One shaft carries everything that turns in a servo motor with brake and encoder. Depths are measured rearward from the flange face.
- Clamping hub: plain end 35 mm by 76 mm, tip at -79. Loads there: 1470 N across, 490 N along, 45.1 N m peak.
- Lip seal on 45 mm, from 0 to 7.
- Bearings: 45 x 85 x 19 at 11, locating; 30 x 62 x 16 at 122, floating.
- Rotor sleeve: bore 50, from 39 to 109, with a 4 mm ring at each end; no keys.
- Dust seal on 20 mm, from 189 to 194.
- Brake hub: bore 25, from 160 to 183, 44 N m, keyed 8 x 7 x 20.
- Encoder hub: bore 10, from 197 to 217.5, keyed 3 x 3 x 6, held by an M4 screw, clocked to the magnets.
- 6,000 a year, 3000 r/min.

Seats step down from the middle to both ends, so every piece slides on from its own side. I turn the shaft from C45 and grind the seats.

In bending, the plain stress is highest at the root of the 35 mm end: 1470 N × 76 mm gives 112 N m and 27 MPa. With a 1 mm radius there, the notch raises it about 2.4 times, to 64 MPa. The worst section is the circlip groove before the front bearing: 1470 N × 90 mm gives 132 N m and 18 MPa on 42.5 mm, and its sharp corners raise that about 5 times, to 88 MPa. C45 endures some 200 MPa in reversed bending, so both hold.

A 53 mm collar from 30 to 35 stops the front bearing on one side and the rotor's first ring on the other. A circlip groove before the bearing completes its location. The rotor seat is 50.06 mm. With the sleeve's bore at 50, the press fit carries the torque without a key.

Both keyways lie on the same side and are milled in one set-up, so the encoder's angle follows the shaft, and the magnets can be bonded to the same mark. The brake hub stops on a step at 160 and a circlip at 183. The tail has an M4 thread with a centre, and the drive end has a centre hole for grinding.

CAD program (build123d, mm):

```python
"""Shaft."""

import functools
from math import radians, tan
from build123d import *

SLIP = 0.03  # off the diameter of a seat that takes a hub
SHRINK = 0.06
SEAT = 0.01  # on the diameter of a bearing seat, for k5
LEAD_IN = 0.5
DRILL_POINT = 140
PITCH = {3: 0.5, 4: 0.7, 5: 0.8, 6: 1, 10: 1.5}
FRONT_BORE = 45
FRONT_W = 19
FRONT_BEARING_AT = 11
REAR_BORE = 30
REAR_W = 16
REAR_BEARING_AT = 122
STACK_AT = 39
SHEET = 0.5
SHEETS = 140
STACK = SHEET * SHEETS
CORE_BORE = 50
RING_T = 4
SHAFT_D, SHAFT_OUT, SHOULDER = 35.005, 79, 3
CENTRE_D, CENTRE_MOUTH, CENTRE_DEPTH = 3.15, 6.7, 6
COLLAR_D, ABUTMENT_D, NECK_D, HUB_SEAT, TAIL_D, STUB_D = 53, 37, 29.5, 25, 20, 10
TAIL_AT, STUB_AT, SHAFT_END, TAIL_TAPPED, TAIL_CENTRE = 186.5, 197, 215, 9, 6
FRONT_CLIP = (42.5, 1.75)
HUB_CLIP = (23.9, 1.2)
HUB_KEY = dict(w=8, h=7, length=20, shaft=4, hub=3.3)
CODE_KEY = dict(w=3, h=3, length=6, shaft=1.8, hub=1.4)
HUB_AT = 160
HUB_L = 23


def outline(points, plane=Plane.XY):
    """A closed outline; a third number rounds that corner."""
    if sum(a[0] * b[1] - b[0] * a[1] for a, b in zip(points, [*points[1:], points[0]])) < 0:
        points = points[::-1]
    with BuildSketch(plane) as sketch:
        Polygon(*[p[:2] for p in points], align=None)
        for p in points:
            if len(p) > 2:
                fillet(sketch.vertices().sort_by_distance((p[0], p[1], 0))[0], p[2])
    return sketch.sketch


def section(points):
    return outline(points, Plane.XZ)


def disc(r, z=0, bore=0):
    with BuildSketch(Plane.XY.offset(z)) as sketch:
        Circle(r)
        if bore:
            Circle(bore, mode=Mode.SUBTRACT)
    return sketch.sketch


def pilot_depth(size, tapped):
    """How deep a blind hole is drilled for that much thread."""
    return tapped + 1.6 * PITCH[size]


def blind_hole(d, depth, drill=None, drilled=None):
    """A drilled hole from z = 0 down, opened to d for its first depth."""
    drill, drilled = drill or d, drilled or depth
    steps = [(d / 2, -depth), (drill / 2, -depth)] if drill < d else []
    with BuildPart() as hole:
        revolve(section([(0, 0), (d / 2, 0), *steps, (drill / 2, -drilled), (0, -drilled - drill / 2 / tan(radians(DRILL_POINT / 2)))]))
    return hole.part


def tapped_hole(size, tapped):
    return blind_hole(size, tapped, size - PITCH[size], pilot_depth(size, tapped))


def on_face(places, z, front=False):
    """Places for holes in a face at z that looks rearward, or to the front."""
    return [Location((x, y, z), (180 * front, 0, 0)) for x, y in places]


FRONT_SHOULDER = FRONT_BEARING_AT + FRONT_W


def up_to(r, z):
    """A step up to radius r at z, with its lead-in."""
    return [(r - LEAD_IN, z), (r, z + LEAD_IN)]


def down_from(r, z):
    return [(r, z - LEAD_IN), (r - LEAD_IN, z)]


COLLAR_END, SEAT_END, NECK_AT = STACK_AT - RING_T, STACK_AT + STACK + RING_T, REAR_BEARING_AT + REAR_W
SHAFT_FRONT = [(SHAFT_D / 2 - 1, -SHAFT_OUT), (SHAFT_D / 2, 1 - SHAFT_OUT), (SHAFT_D / 2, -SHOULDER, 1), *up_to((FRONT_BORE + SEAT) / 2, -SHOULDER),
               ((FRONT_BORE + SEAT) / 2, FRONT_SHOULDER), *up_to(COLLAR_D / 2, FRONT_SHOULDER), (COLLAR_D / 2, COLLAR_END)]
SHAFT_REAR = [((CORE_BORE + SHRINK) / 2, COLLAR_END), *down_from((CORE_BORE + SHRINK) / 2, SEAT_END), (ABUTMENT_D / 2, SEAT_END, 1), *down_from(ABUTMENT_D / 2, REAR_BEARING_AT),
              ((REAR_BORE + SEAT) / 2, REAR_BEARING_AT), ((REAR_BORE + SEAT) / 2, NECK_AT), (NECK_D / 2, NECK_AT + 1), (NECK_D / 2, HUB_AT),
              ((HUB_SEAT - SLIP) / 2, HUB_AT), *down_from((HUB_SEAT - SLIP) / 2, TAIL_AT), (TAIL_D / 2, TAIL_AT), (TAIL_D / 2, STUB_AT - 1.5), (TAIL_D / 2 - 0.8, STUB_AT),
              ((STUB_D - SLIP) / 2, STUB_AT), *down_from((STUB_D - SLIP) / 2, SHAFT_END)]
CLIP_GROOVES = [(FRONT_CLIP[0] / 2, FRONT_BEARING_AT - FRONT_CLIP[1], FRONT_CLIP[1] + 0.1), (HUB_CLIP[0] / 2, HUB_AT + HUB_L, HUB_CLIP[1] + 0.1)]
HUB_KEY_AT, CODE_KEY_AT = HUB_AT + HUB_L / 2, STUB_AT + 5
KEYWAYS = [(HUB_KEY, HUB_SEAT, HUB_KEY_AT), (CODE_KEY, STUB_D, CODE_KEY_AT)]
CENTRE_CONE = (CENTRE_MOUTH - CENTRE_D) / 2 / tan(radians(30))


def make_key(key, seat):
    with BuildPart() as bar:
        with BuildSketch(Plane.YZ.offset(seat / 2 - key["shaft"])):
            SlotOverall(key["length"], key["w"], rotation=90)
        extrude(amount=key["h"])
    return bar.part


@functools.cache
def make_shaft():
    with BuildPart() as shaft:
        revolve(section([(0, -SHAFT_OUT), *SHAFT_FRONT, *SHAFT_REAR, (0, SHAFT_END)]))
        for r, z, width in CLIP_GROOVES:
            extrude(disc(r + 3, z, r), width, mode=Mode.SUBTRACT)
        revolve(section([(0, -SHAFT_OUT), (CENTRE_MOUTH / 2, -SHAFT_OUT), (CENTRE_D / 2, CENTRE_CONE - SHAFT_OUT), (0, CENTRE_CONE - SHAFT_OUT)]), mode=Mode.SUBTRACT)
        with Locations(*on_face([(0, 0)], -SHAFT_OUT, front=True)):
            add(blind_hole(CENTRE_D, CENTRE_DEPTH), mode=Mode.SUBTRACT)
        with Locations((0, 0, SHAFT_END)):
            add(tapped_hole(4, TAIL_TAPPED), mode=Mode.SUBTRACT)
            Cone(0, TAIL_CENTRE / 2, TAIL_CENTRE / 2 / tan(radians(30)), align=(Align.CENTER, Align.CENTER, Align.MAX), mode=Mode.SUBTRACT)
        for key, seat, z in KEYWAYS:
            with Locations((0, 0, z)):
                add(make_key(key, seat), mode=Mode.SUBTRACT)
    return shaft.part


result = make_shaft()
```
